Enclosures of a switchboard family stand side by side. Each side wall has an opening of 368 x 93 mm, closed by a flat plate or by the next box, and this part seals that joint. Depths are from the wall's face.

- Groove round the opening: 4 mm wide, 4 mm deep, inner edge 2.5 mm outside the opening, inner corner radius 3.5 mm.
- At both ends of the groove's front long side the floor drops into a stepped well, 3.4 mm wide. Each well starts 1.3 mm outside the opening's end and reaches 12 mm inside it at 7 mm depth, 5 mm at 11 mm and 2.5 mm at 14 mm. The wells must be filled.
- The plate closes flat on the wall's face and should squeeze the seal by 20 to 30%.
- IP65 with the wall closed; -25 to +40 °C.
- 4,000 a year.

A cut strip would leave a joint in the seal, so the gasket is moulded as one seamless loop. The loop is polyurethane foam, soft enough for a plate to close flat on the wall.

The section is 4 mm wide and fills the 4 mm groove. It stands 1.5 mm proud, so over the groove's floor a plate that reaches the wall's face squeezes it by 1.5 / 5.5 = 27%, inside the range asked for. Both front edges are rounded to 1.5 mm. That leaves a crown only 1 mm wide to meet the plate first, and gives the foam room to spread as it is pressed.

Two stepped feet on the back fill the wells, down to 14 mm from the wall's face. They also place the loop: with one foot in each well it can be laid in only one way round, and its long front side cannot creep along the groove while it is being fitted.

The feet are solid polyurethane of about 60 Shore A, from the groove's floor at 4 mm down, and the foam loop is moulded onto them. With feet of foam, the foam there would be 8.5 to 15.5 mm high, so the same 1.5 mm would squeeze it by only 18 to 10%, and the seal might leak at both front corners. On solid feet the foam is 5.5 mm high all round, and is squeezed by 27% there too.

Solid feet don't give way in a tight well as foam does. Their tolerance is therefore 0 to -0.3 mm on the wells' size, so that they go right home, and the glue that holds the gasket fills the rest. Over a foot that sits 0.3 mm low the squeeze is still 1.2 / 5.5 = 22%.

The part in build123d (millimetres):

```python
"""Long gasket."""

from build123d import *

DRAFT = 0.5
HEIGHT = 440
LONG_WALL = HEIGHT
OPENING_MARGIN = 36
OPENING_BACK = 9.5
OPENING_FRONT = 102.5
GASKET_LIP = 2.5
GASKET_W = 4
GASKET_R = 3.5
GASKET_SUNK, GASKET_PROUD = 4, 1.5  # a plate squeezes it by 27%, over the solid feet too
SEAL_CORING = ((12, 7), (5, 11), (2.5, 14))  # from the opening's end, and depth
SEAL_CORING_END, GASKET_FOOT_W = 1.3, 3.4
ORIGIN = [(0, 0)]


def rect(x0, x1, y0, y1, r=0, at=ORIGIN):
    with BuildSketch() as sketch:
        with Locations(*at), Locations(((x0 + x1) / 2, (y0 + y1) / 2)):
            if r:
                RectangleRounded(abs(x1 - x0), abs(y1 - y0), r)
            else:
                Rectangle(abs(x1 - x0), abs(y1 - y0))
    return sketch.sketch


def pad(sketch, start, end, draft=DRAFT, plane=Plane.XY, mode=Mode.ADD, r=0):
    """Extrudes a sketch between two heights over a plane. It narrows toward the end by its draft, and r rounds the end's edges."""
    solids = extrude(sketch, amount=abs(end - start), mode=Mode.PRIVATE).solids()
    if draft:
        solids = [solid.draft(solid.faces().sort_by(Axis.Z)[1:-1], Plane.XY, draft) for solid in solids]
    if r:
        solids = [solid.fillet(r, solid.faces().sort_by(Axis.Z)[-1].edges()) for solid in solids]
    prism = Part(list(solids))
    if end < start:
        prism = mirror(prism, Plane.XY, mode=Mode.PRIVATE)
    return add(plane.offset(start) * prism, mode=mode)


def opening_outline(wall, grow, r):
    half = wall / 2 - OPENING_MARGIN + grow
    return rect(-half, half, OPENING_BACK - grow, OPENING_FRONT + grow, r)


def gasket_band(wall):
    return opening_outline(wall, GASKET_LIP + GASKET_W, GASKET_R + GASKET_W) - opening_outline(wall, GASKET_LIP, GASKET_R)


def gasket_feet(wall):
    """Two stepped feet place the gasket, and fill the wells at the ends of the groove's front side. Z = 0 is the wall's face, and Z points into the wall"""
    half, low = wall / 2 - OPENING_MARGIN, OPENING_FRONT + GASKET_LIP + 0.1
    with BuildPart() as feet:
        for s in (-1, 1):
            for back, depth in SEAL_CORING:
                pad(rect(s * (half - back), s * (half + SEAL_CORING_END), low, low + GASKET_FOOT_W), GASKET_SUNK, depth)
    return feet.part


wall = LONG_WALL

with BuildPart() as gasket:
    pad(gasket_band(wall), -GASKET_PROUD, GASKET_SUNK, 0)
    fillet(gasket.edges().group_by(Axis.Z)[0], GASKET_W / 2 - 0.5)
    # The feet are solid polyurethane, 60 Shore A, and the foam loop is moulded onto them
    add(gasket_feet(wall))

result = gasket.part
```
